We need a cover that keeps sand and stones off a rover's wheel motor and its leads. Measure from the wheel's axis and the tyre's middle plane.

- The motor is 42 mm across and lies on the axis from 72 to 160 mm inboard. Its encoder, 38 mm across, ends at 182.
- The motor is screwed to a plate 45 mm wide and 60 mm high, centred on the axis, whose inboard face is 72 mm inboard. Four M4 screw heads, 7 mm wide, stand on it up to 76 mm inboard, 16 mm to each side and 23.5 mm above and below the axis.
- Two upright leg plates, 4 mm thick and 46 mm apart inside, carry the cover. Each has 4.5 mm holes 100 mm inboard, at 100 and 156 mm above the axis. Below 34 mm above the axis they end 68 mm inboard.
- A 7 mm and a 4 mm lead leave on the inboard side, about 90 mm up.

Stay within 45 mm below the axis, for ground clearance, and under 200 mm above it. Four a year.

The cover has to enclose a round motor low down, yet hang from two plates that only reach it higher up. That gives a round can with a hollow riser, an awkward shape to fold or mill. Sintered nylon makes it in one piece without a tool, with 2 mm walls.

The can has a 31 mm radius, so it leaves 8 mm round the motor and stays 31 mm below the axis. It is open toward the wheel and slides over the motor from inboard. Its end wall clears the encoder by 2 mm. Two notches in its rim, 8 mm wide, clear the lower screw heads; the upper two lie inside its opening.

The riser is 45.6 mm wide, 0.2 mm short of each plate, and reaches 172 mm up. Inside it, four bosses of 10 mm take 3.9 mm tapping screws through the plates, with 12 mm of thread each. A 14 by 44 mm slot in the inboard wall passes both leads and lets them move.

At its full width of 58 mm, the open end would reach up to 6.5 mm past the mounting plate at each side, where the leg plates end 5 mm short of the rim, and let in sand and small stones. So it has a 2 mm wall at each side, from 22 mm off the axis out to the can's own wall. The 44 mm between them pass the motor with 1 mm to spare at each side, and the plate covers them by 0.5 mm at each side. At assembly, a bead of silicone round the narrowed opening and in both notches fills the last 1 mm to the plate and the gaps round the screw heads.

The slot alone would stay open round the leads, so a sheet of soft rubber, 24 by 60 mm and 1 mm thick, is glued over it. A 6 mm and a 3 mm hole in the sheet grip the leads, which are laid in through a slit from its lower edge.

The part in FreeCAD (millimetres):

```python
"""Motor can.

The origin lies on the wheel's axis, in the tyre's middle plane. y points up and z outboard, so the can lies at negative z.
"""

import FreeCAD as App
import Part
from FreeCAD import Vector
from math import acos, atan2, cos, hypot, pi, sin, tan

PILOT = {2.9: 2.3, 3.9: 3.1}  # thread-forming screws in printed plastic
WALL = 2  # printed covers
LEG_W = 46
BLOCK_H = 60
MOTOR_PLATE_SCREWS = (32, 47)
CAN_SCREWS = [(100, 100), (100, 156)]
CAN_R, CAN_U, CAN_TOP = 31, (73, 186), 172
CAN_MOUTH = 44  # passes the 42 mm motor, and lies within the 45 mm plate
X = Vector(1, 0, 0)
Z = Vector(0, 0, 1)


def corners(size, centre=(0, 0)):
    return [(centre[0] + i * size[0] / 2, centre[1] + j * size[1] / 2) for i in (-1, 1) for j in (-1, 1)]


def on_z(z, points):
    return [Vector(x, y, z) for x, y in points]


def cylinders(points, way, diameter, depth):
    """Cylinders that run from the points along way, as a screw's shank does."""
    return [Part.makeCylinder(diameter / 2, depth, point, way) for point in points]


def both(half):
    return -half, half


def prism(face, zs, plane=App.Placement()):
    """Extrudes a face between two heights above its plane."""
    solid = face.translated(Vector(0, 0, min(zs))).extrude(Vector(0, 0, abs(zs[1] - zs[0])))
    return solid.transformed(plane.toMatrix())


def closed(pieces):
    """The face inside a chain of points and three-point arcs, which straight lines link."""
    edges = []
    for this, following in zip(pieces, pieces[1:] + pieces[:1]):
        if len(this) == 3:
            edges.append(Part.Arc(*this).toShape())
        if (this[-1] - following[0]).Length > 1e-6:
            edges.append(Part.LineSegment(this[-1], following[0]).toShape())
    return Part.Face(Part.Wire(edges))


def outline(*points):
    """A polygon; a third number rounds that corner."""
    pieces = []
    for k, point in enumerate(points):
        here, radius = Vector(point[0], point[1], 0), point[2] if len(point) > 2 else 0
        if not radius:
            pieces.append([here])
            continue
        before, after = points[k - 1], points[(k + 1) % len(points)]
        back = (Vector(before[0], before[1], 0) - here).normalize()
        on = (Vector(after[0], after[1], 0) - here).normalize()
        half = acos(max(-1, min(1, back.dot(on)))) / 2
        middle = (back + on).normalize()
        pieces.append([here + back * (radius / tan(half)), here + middle * (radius * (1 / sin(half) - 1)), here + on * (radius / tan(half))])
    return closed(pieces)


def lobes(*circles):
    """The taut outline round circles (x, y, r), taken anticlockwise."""
    normals = [atan2(b[1] - a[1], b[0] - a[0]) - acos((a[2] - b[2]) / hypot(b[0] - a[0], b[1] - a[1])) for a, b in zip(circles, circles[1:] + circles[:1])]
    pieces = []
    for k, (x, y, r) in enumerate(circles):
        start, sweep = normals[k - 1], (normals[k] - normals[k - 1]) % (2 * pi)
        pieces.append([Vector(x + r * cos(start + sweep * t), y + r * sin(start + sweep * t), 0) for t in (0, 0.5, 1)])
    return closed(pieces)


def panel(xs, ys, radius=0):
    return outline((xs[0], ys[0], radius), (xs[1], ys[0], radius), (xs[1], ys[1], radius), (xs[0], ys[1], radius))


def around(centre, size, radius=0):
    return panel((centre[0] - size[0] / 2, centre[0] + size[0] / 2), (centre[1] - size[1] / 2, centre[1] + size[1] / 2), radius)


def leg_points(x, spots):
    return [Vector(x, h, -u) for u, h in spots]


side = App.Placement(Vector(0, 0, 0), App.Rotation(Vector(0, 1, 0), 90))  # x runs inboard, y up
half, shoulder = LEG_W / 2 - 0.2, BLOCK_H / 2
egg = lambda w: lobes((0, 0, CAN_R - w), (half - 6, shoulder - 6, 6 - w), (6 - half, shoulder - 6, 6 - w))

can = prism(egg(0), (-CAN_U[1], -CAN_U[0]))
can = can.makeChamfer(2, [e for e in can.Edges if e.CenterOfMass.z < 0.01 - CAN_U[1]])
can = can.fuse(prism(outline((CAN_U[0], 20), (CAN_U[1] - 5, 20), (CAN_U[1] - 5, 32), (126, 78, 20), (126, CAN_TOP), (CAN_U[0], CAN_TOP)), both(half), side)).removeSplitter()
can = can.cut(prism(egg(WALL), (WALL - CAN_U[1], -WALL - CAN_U[0])))
mouth = (-WALL - CAN_U[0], -CAN_U[0])
can = can.cut(prism(egg(WALL), mouth).common(prism(panel(both(CAN_MOUTH / 2), both(CAN_R)), mouth)))  # a wall stays at each side, against sand
can = can.cut(prism(outline((CAN_U[0] + WALL, 15), (CAN_U[1] - 8, 15), (CAN_U[1] - 8, 31), (126 - WALL, 76.5, 20), (126 - WALL, CAN_TOP - WALL), (CAN_U[0] + WALL, CAN_TOP - WALL)), both(half - WALL), side))
can = can.cut(prism(around((0, 92), (14, 44), 6.9), (-145, -115)))  # cable slot
can = can.cut(cylinders(on_z(-CAN_U[0], corners(MOTOR_PLATE_SCREWS)), Z * -1, 8, 4))
for way in (-1, 1):
    can = can.fuse(cylinders(leg_points(way * half, CAN_SCREWS), X * -way, 10, 12)).removeSplitter()
    can = can.cut(cylinders(leg_points(way * half, CAN_SCREWS), X * -way, PILOT[3.9], 12))

result = can.removeSplitter()
Part.show(result)
```
